We need the deck that carries a damped camera mount on the nose of a small quadcopter. Take the centre of the mount as datum.

Four rubber dampers stand at 15.5 mm to each side and 16 mm ahead and behind. Each has a neck of 6.9 mm with a groove 1.2 mm wide, which should be squeezed by the deck. Camera and mount weigh 83 g, and landings reach 3 g.

The deck spans two upright walls held together by rods 41.5 mm long. The walls are 1.5 mm thick, with slots of 9.1 × 1.55 mm centred 13.5 mm ahead of the datum and 9.5 mm behind it. Their front edge is 22.5 mm ahead. Two of the rods cross 6.75 mm above the deck's mid-plane, 32 and 45 mm behind the datum. The deck must hold the walls apart below them. Other slots at the deck's height, 25 to 35 mm and 42 to 52 mm behind the datum, take arm tabs from outside. Camera leads and straps need a way through. We build 2,000 a year.

The slots settle the thickness: 1.5 mm sheet, here phenolic laminate, cut on a router. At 3 g the camera presses with only 0.083 × 9.81 × 3 = 2.4 N, so strength is no issue.

I make the deck 41.6 mm wide, 0.1 mm more than the rods are long, so that tightening the rods clamps it. Tabs 8 mm long enter the slots and stop 0.2 mm short of the walls' outer faces. Their roots are relieved so that the shoulders seat square. The deck runs back 50.5 mm from the datum, past both rods, and there its plain edges prop the walls beside the arm slots.

The damper holes are 6.5 mm, which squeezes the 6.9 mm necks. Their edges are chamfered 0.3 mm on both faces, because a sharp routed edge would cut the rubber. A 9.5 mm hole in the middle passes leads, and four 13 × 3.5 mm slots round it take straps. A second hole with two slots lies 33.5 mm behind.

The model, in OpenSCAD:

```openscad
/*
Front deck.

The nose points to -y. The centre of the mount, which is the brief's datum, lies at x = 0, y = CAMERA_Y; z = 0 is the deck's underside.
*/

$fn = 96;

SHEET = 1.5;
LEAD_IN = 0.3;
INSIDE = 41.5;
OUTSIDE = INSIDE + 2 * SHEET;
PINCH = 0.1;  // the decks are this much wider than the cross rods are long, so the rods' screws clamp them
DECK_WIDE = INSIDE + PINCH;
TAB = 8;
TAB_RELIEF = 0.8;
SET_BACK = 0.2;  // tabs and arm plates end short of the faces that are clamped
CAMERA_Y = -65.5;
DAMPERS_APART = [31, 32];
DAMPER_HOLE = 6.5;
CAMERA_HOLE = 9.5;
CAMERA_SLOT = [13, 3.5];
CAMERA_SLOT_R = 11;
FRONT_FROM = -87.5;
FRONT_TO = -15;
FRONT_TABS = [-79, -56];
FRONT_HOLE_Y = -32;

eps = 0.01;

// A plate between the side plates, with tabs that reach into them; each tab has a relief at its root and a lead-in at its tip.
module deck_blank(front, rear, tabs) {
    tips = OUTSIDE - 2 * SET_BACK;
    difference() {
        union() {
            translate([-DECK_WIDE / 2, front])
                square([DECK_WIDE, rear - front]);
            for (y = tabs)
                translate([0, y])
                    hull() {
                        square([tips, TAB - 2 * LEAD_IN], center = true);
                        square([tips - 2 * LEAD_IN, TAB], center = true);
                    }
        }
        for (y = tabs, i = [-1, 1], j = [-1, 1])
            translate([i * DECK_WIDE / 2, y + j * (TAB / 2 + TAB_RELIEF)])
                circle(TAB_RELIEF);
    }
}

// A strap slot, CAMERA_SLOT_R out from the centre at the given angle and square to that direction.
module strap_slot(angle) {
    rotate(angle)
        translate([CAMERA_SLOT_R, 0])
            hull()
                for (j = [-1, 1])
                    translate([0, j * (CAMERA_SLOT[0] - CAMERA_SLOT[1]) / 2])
                        circle(d = CAMERA_SLOT[1]);
}

// Lead hole and strap slots.
module camera_holes(angles) {
    circle(d = CAMERA_HOLE);
    for (a = angles)
        strap_slot(a);
}

// A damper's hole; its edges would cut into the damper if they were left sharp.
module damper_seat() {
    r = DAMPER_HOLE / 2;
    rotate_extrude()
        polygon([
            [0, -eps],
            [r + LEAD_IN + eps, -eps],
            [r, LEAD_IN],
            [r, SHEET - LEAD_IN],
            [r + LEAD_IN + eps, SHEET + eps],
            [0, SHEET + eps]
        ]);
}

difference() {
    linear_extrude(SHEET)
        difference() {
            deck_blank(FRONT_FROM, FRONT_TO, FRONT_TABS);
            translate([0, CAMERA_Y])
                camera_holes([0, 90, 180, 270]);
            translate([0, FRONT_HOLE_Y])
                camera_holes([0, 180]);
        }
    for (i = [-1, 1], j = [-1, 1])
        translate([i * DAMPERS_APART[0] / 2, CAMERA_Y + j * DAMPERS_APART[1] / 2, 0])
            damper_seat();
}
```
